We need the seat for a rear swivel castor on a wheeled patient trainer. The castor has an M12 stem 16 mm long above a 27 mm hexagon shoulder, and stands 161 mm high from floor to shoulder. It fits under a welded steel side rail, a box tube 75 mm wide, 45 mm high and 2 mm in the wall, whose underside must sit 165 mm above the floor. The tube's lower wall can be bored; the upper wall must stay whole.

Machine and patient weigh 190 kg together. Rocking over a door sill can put half of that, about 1,000 N, on one rear wheel. The wheel trails 35 mm behind the stem, so the seat also sees 35 N m. Indoor use. 120 a year.

A 2 mm tube wall can hold neither an M12 thread nor 35 N m, so the stem needs a solid piece that reaches both walls. I turn it from S235 bar, which welds to the rail without trouble.

The body is 20 mm in diameter and 43 mm long, the rail's height less one wall. Its end bears on the inside of the upper wall, so the wheel's push goes there too and does not just bend the lower sheet. A 30 mm collar stays outside, covers the castor's 27 mm hexagon except its corners, and gives a ring to weld round. It is 4 mm thick, exactly the difference between the 165 mm rail and the 161 mm castor.

The thread is 20 mm deep for a 16 mm stem, so the shoulder seats before the stem bottoms. A 1 mm chamfer leads the body into the bored hole.

The part in CadQuery (millimetres):

```python
"""Castor boss."""

import cadquery as cq

RAIL_H = 45
RAIL_WALL = 2
BOSS_D, BOSS_H, BOSS_COLLAR_D, BOSS_COLLAR_T = 20, RAIL_H - RAIL_WALL, 30, 4  # the boss reaches the rail's upper wall
PITCH = {3: 0.5, 4: 0.7, 5: 0.8, 6: 1, 8: 1.25, 12: 1.75}
TAP_DRILL = {3: 2.5, 4: 3.3, 5: 4.2, 6: 5, 8: 6.8, 12: 10.2}


def tapped(body, point, size, depth):
    """Blind threads, drilled two pitches deeper."""
    base = cq.Workplane("XY", origin=point)
    thread = base.circle(size / 2).extrude(depth)
    drill = base.circle(TAP_DRILL[size] / 2).extrude(depth + 2 * PITCH[size])
    return body.cut(thread).cut(drill)


def collared(d, height, collar_d):
    collar = cq.Workplane("XY").circle(collar_d / 2).extrude(-BOSS_COLLAR_T)
    boss = cq.Workplane("XY").circle(d / 2).extrude(height).faces(">Z").edges().chamfer(1)
    return collar.union(boss)


part = collared(BOSS_D, BOSS_H, BOSS_COLLAR_D)
part = tapped(part, (0, 0, -BOSS_COLLAR_T), 12, 20)

result = part
```
